- Connects the sealed room of a pressure cell to a vacuum pump during baking, then is closed for good while the pump still runs.
- Datum: the inner face of the cell's cover, a plate 5 mm thick with a 3.1 mm hole, to which the part is brazed.
- The pump's coupling needs at least 10 mm of straight round tube, 3 mm in diameter.
- After closing, a circuit board and a shield are slid over the part. Both have 5.6 mm holes; they end up 8.0 to 9.6 mm and 15.0 to 15.6 mm above the datum.
- Another board lies 30 mm above the datum.
- The closure must hold vacuum for the life of the cell.
- 1,000 a year.

The closure decides the material. Soft, clean copper can be squeezed until its walls weld to each other, so I use oxygen-free copper tube, 3 mm in diameter with a 0.6 mm wall, simply sawn to length. It also brazes well into the 3.1 mm hole.

The tube stays round for the first 8 mm, through the plate and 3 mm beyond it. Ultrasonic jaws then flatten it to a solid weld from 11 to 13 mm, with 3 mm of taper on each side. The weld is two walls thick, 1.2 mm, and spreads to 4.8 mm wide, which still passes the 5.6 mm holes with 0.4 mm each side.

Above the taper, 11 mm of round tail remains for the pump's coupling. It need not be cut off: the end stands 27 mm above the datum, 3 mm under the next board.

CAD program (CadQuery, mm):

```python
"""Pinch tube. The pump couples to its round tail; ultrasonic jaws pinch and weld it shut below that, with the pump running."""

import cadquery as cq

TUBE_D, TUBE_WALL, PINCH_ZS, PINCH_W, PUMP_TAIL = 3, 0.6, (8, 11, 13, 16), 4.8, 11


def boss(d, z0, z1):
    return cq.Workplane("XY", origin=(0, 0, z0)).circle(d / 2).extrude(z1 - z0)


root, low, high, tail = PINCH_ZS


def tube(d, width, height):
    body = boss(d, 0, root).union(boss(d, tail, tail + PUMP_TAIL))
    for round_z, flat_z in ((root, low), (tail, high)):
        body = body.union(
            cq.Workplane("XY", origin=(0, 0, round_z))
            .circle(d / 2)
            .workplane(offset=flat_z - round_z)
            .ellipse(width / 2, height / 2)
            .loft()
        )
    return body


outside = tube(TUBE_D, PINCH_W, 2 * TUBE_WALL)
bore = tube(TUBE_D - 2 * TUBE_WALL, PINCH_W - 2 * TUBE_WALL, 0.1)
pinch = cq.Workplane("XY", origin=(0, 0, low)).ellipse(PINCH_W / 2, TUBE_WALL).extrude(high - low)

result = outside.cut(bore).union(pinch)
```
